- Rear edge of a changing tray on top of a chest. It stops the baby, and keeps bottles from dropping into the 17 mm gap to the wall.
- Datum: the tray floor's upper face, and the floor's rear edge.
- Floor: 18 mm painted MDF, open from below during assembly. No fixing may show inside the tray.
- Ends: two corner pieces, 784 mm apart, 20 mm thick and 72 mm high. Their outer faces are 3 mm in from the floor's rear edge.
- The pad comes to within 30 mm of that rear edge.
- Load: a 13.6 kg baby against the upper edge, 134 N rearward.
- Nothing limits the height at mid-length.
- Wiped with damp cloths. Bare skin touches it.
- 1,500 a year.

I match the corner pieces at the ends, 72 x 20 mm, and let the upper edge rise in one arc to 98 mm at the middle, where things are most likely to roll off. It is a planed pine board with the grain along its length, routed to outline and painted white.

Every edge a hand can touch is rounded by 2 mm. The foot stays square so that it closes on the floor without a crevice for dirt. So do the four upright edges at the ends: rounded, they would leave a groove 2 mm wide and 2 mm deep against each corner piece. The corner pieces' own ends are rounded by 2 mm across the top, which leaves such a groove over each joint; I ask their designer to keep that short edge square, as it is on this rail.

Four 4 x 45 mm screws come up from under the floor, with 27 mm in the rail. A push at the crown tries to tip the rail about its outer foot edge, 10 mm from the screws: 134 x 98 / 10 / 4 = 330 N each, which that length of thread in pine can hold. Two 8 mm dowels in each end, 32 mm apart, are glued into the corners and share the push.

The part in CadQuery (millimetres):

```python
"""Tray back, drawn lying flat: x = 0 is mid-length, y = 0 the foot on the tray floor, and z = 20 the outer face, 3 mm in from the floor's rear edge."""

import cadquery as cq

TOP_W, TOP_T, PROUD = 900, 18, 3
POST_W = 55
EASE = 2
TRAY_H = 72
TRAY_T = 20
TRAY_BOW = 26
DOWEL_D = 8
DOWEL_DEPTH = 18
DOWEL_PITCH = 32
PILOT = 2.8
LONG = 45
TRAY_SCREWS = (-336, -112, 112, 336)  # driven up from under the floor, through the chest's open back: the tray comes off
SIDES = (-1, 1)
HALF_W = TOP_W / 2 - PROUD
OPEN_W = 2 * (HALF_W - POST_W)
TRAY_DOWELS = [(TRAY_H + s * DOWEL_PITCH) / 2 for s in SIDES]

end = OPEN_W / 2
result = (
    cq.Workplane("XY")
    .moveTo(-end, 0)
    .lineTo(end, 0)
    .lineTo(end, TRAY_H)
    .threePointArc((0, TRAY_H + TRAY_BOW), (-end, TRAY_H))
    .close()
    .extrude(TRAY_T)
    .faces("|Z")
    .edges("%CIRCLE")  # the upper edges; foot and ends stay square where they meet other pieces
    .fillet(EASE)
)

for s in SIDES:
    dowels = (
        cq.Workplane("YZ", origin=(s * end, 0, 0))
        .pushPoints([(y, TRAY_T / 2) for y in TRAY_DOWELS])
        .circle(DOWEL_D / 2)
        .extrude(-s * DOWEL_DEPTH)
    )
    result = result.cut(dowels)

pilots = (
    cq.Workplane("XZ")
    .pushPoints([(x, TRAY_T / 2) for x in TRAY_SCREWS])
    .circle(PILOT / 2)
    .extrude(-(LONG - TOP_T + 1))
)
result = result.cut(pilots)
```
